The joint between a drinking bottle's steel mouth and its screw lid needs a seal that a parent can take out to wash and put back without tools. Measure z from the flat seat inside the lid, downward negative.

In the lid, a round spigot hangs from the seat, 48 mm across and 6 long, slightly narrower at its tip. The lid's bore around it is 60.2. With the lid home, the bottle's rim stands at z −2.4. It is a welded steel edge only 0.9 mm wide, from 52 to 53.8 across, and may enter slightly off centre. Aim for a squeeze of 15 to 30%. The seal must stay in the lid when the lid comes off.

It touches the drink, and sees 0 to 95 °C. Quantity: 100,000 a year.

Silicone at 30 Shore A is soft enough to seal on a narrow welded edge and stands the hot wash. At 3 mm thick it is squeezed by 0.6 mm, which is 20% and inside the range asked for at room temperature.

The bore is 46.8 mm, so it stretches 1.2 mm over the spigot and stays in the lid. The outside is 57.4, which covers the rim with 1.8 mm to spare all round and stays clear of the lid's bore.

Below the sealing face a skirt continues down the spigot. It tapers from 50.4 to 49.2 across and guides the seal into the 52 mm mouth. A tab 8 mm wide hangs 9 mm below the skirt, to pull the gasket off for washing.

It is compression moulded and parted at its back, so that no flash lies on the sealing face.

CAD program (CadQuery, mm):

```python
"""Gasket."""

import cadquery as cq

MOUTH_R = 26
SPIGOT_R = 24
SPIGOT_H = 6
GASKET_T = 3
GASKET_R = 28.7
GASKET_STRETCH = 0.6
TAB_W = 8
TAB_L = 9


def turned(*corners):
    """A solid about Z from the corners (r, z) of its half section."""
    return cq.Workplane("XZ").polyline(corners).close().revolve(360, (0, 0, 0), (0, 1, 0))


# origin on its seat in the lid; the skirt grips the spigot and leads into the mouth, and a tab pulls it off to wash
bore, end = SPIGOT_R - GASKET_STRETCH, 0.8 - SPIGOT_H
tab = turned(
    (bore, end), (bore + 1.2, end), (bore + 1.1, end - TAB_L - 1), (bore, end - TAB_L - 1)
).intersect(
    cq.Workplane("XZ").center(0, end).slot2D(2 * TAB_L, TAB_W, 90).extrude(GASKET_R)
)
gasket = turned(
    (bore, 0),
    (GASKET_R, 0),
    (GASKET_R, -GASKET_T),
    (MOUTH_R - 0.8, -GASKET_T),
    (bore + 1.2, end),
    (bore, end),
).union(tab)

result = gasket
```
